About a million of these a year (84 in each of 12,000 motors) make up most of a 51 mm long stator that leads the field of an eight-pole rotor round twelve coils. About the motor's axis, the sheet surrounds a rotor 44 mm across that needs 0.5 mm of air all round, and it is centred in frame lips bored to 79.06 mm, with M4 bolts passing outside it at (±36, ±22). Each tooth carries 0.48 mWb, alternating at 200 Hz, and a coil laid by a needle 1.8 mm wide over 0.5 mm of insulation.

A field at 200 Hz calls for thin, insulated sheet: 0.5 mm M400-50A. A million a year justifies a progressive die.

The bore is 45 mm and the outside 79. Twelve teeth with parallel flanks, 5.5 mm wide, carry 0.00048 / (0.0055 × 0.051) = 1.7 T along their whole length. The slots widen outward to about radius 35, which leaves 4.6 mm of back iron.

The slot mouth is 2.2 mm, so the 1.8 mm needle passes. The tooth tips beside it are 1.8 mm thick and hold the insulation in.

Four welded seams join the sheets. For each one the rim has a 1 mm bead between two grooves 0.6 mm deep, in line with a bolt. The grooves leave 4.0 mm of back iron at the narrowest place.

The part in build123d (millimetres):

```python
"""Stator sheet."""

from math import atan2, cos, degrees, radians, sin, tan
from build123d import *

STACK_D = 79
SHEET_T = 0.5
BEAD_W, SEAM_D, SEAM_DEPTH = 1, 1.6, 0.6  # a welded seam under each tie bolt: a bead between two grooves
STATOR_BORE, SLOTS, TOOTH_W, TOOTH_ROOT = 45, 12, 5.5, 34  # 1.7 T in the teeth
SLOT_TOP, SLOT_MOUTH, TIP_R, ROOT_CORNER_R, APEX_R = 24.3, 2.2, 0.3, 0.5, 8
HALF_PITCH = 180 / SLOTS
TIE_PITCH = (72, 44)
TIE_ANGLES = [degrees(atan2(y * TIE_PITCH[1], x * TIE_PITCH[0])) for x in (1, -1) for y in (1, -1)]


def slope(angle):
    return tan(radians(angle))


def slot_side(x):
    """Half the width of the slot on X, between teeth with parallel flanks."""
    return x * slope(HALF_PITCH) - TOOTH_W / 2 / cos(radians(HALF_PITCH))


ROOT_X = TOOTH_ROOT * cos(radians(HALF_PITCH)) + TOOTH_W / 2 * sin(radians(HALF_PITCH))
SLOT_APEX = (TOOTH_ROOT / cos(radians(HALF_PITCH)), 0, APEX_R)


def slot_corners(half):
    """Corners x, y, radius all round a slot, from those on its +Y side; its floor stands square to each tooth."""
    return [*[(x, -y, r) for x, y, r in half], SLOT_APEX, *half[::-1]]


SLOT = slot_corners([(STATOR_BORE / 2 - 1.5, SLOT_MOUTH / 2, TIP_R), (SLOT_TOP, SLOT_MOUTH / 2, TIP_R), (SLOT_TOP, slot_side(SLOT_TOP), TIP_R), (ROOT_X, slot_side(ROOT_X), ROOT_CORNER_R)])
SEAM_GROOVES = [(Rot(0, 0, angle) * Pos((STACK_D + SEAM_D) / 2 - SEAM_DEPTH, side * (BEAD_W + SEAM_D) / 2)).position for angle in TIE_ANGLES for side in (-1, 1)]


def rounded_outline(corners):
    with BuildSketch() as outline:
        Polygon(*[corner[:2] for corner in corners], align=None)
        for x, y, radius in corners:
            fillet(vertices().sort_by_distance((x, y))[0], radius)
    return outline.sketch


d = STACK_D

with BuildPart() as sheet:
    with BuildSketch():
        Circle(d / 2)
        Circle(STATOR_BORE / 2, mode=Mode.SUBTRACT)
        with PolarLocations(0, SLOTS):
            add(rounded_outline(SLOT), mode=Mode.SUBTRACT)
        with Locations(*SEAM_GROOVES):
            Circle(SEAM_D / 2, mode=Mode.SUBTRACT)
    extrude(amount=SHEET_T)

result = sheet.part
```
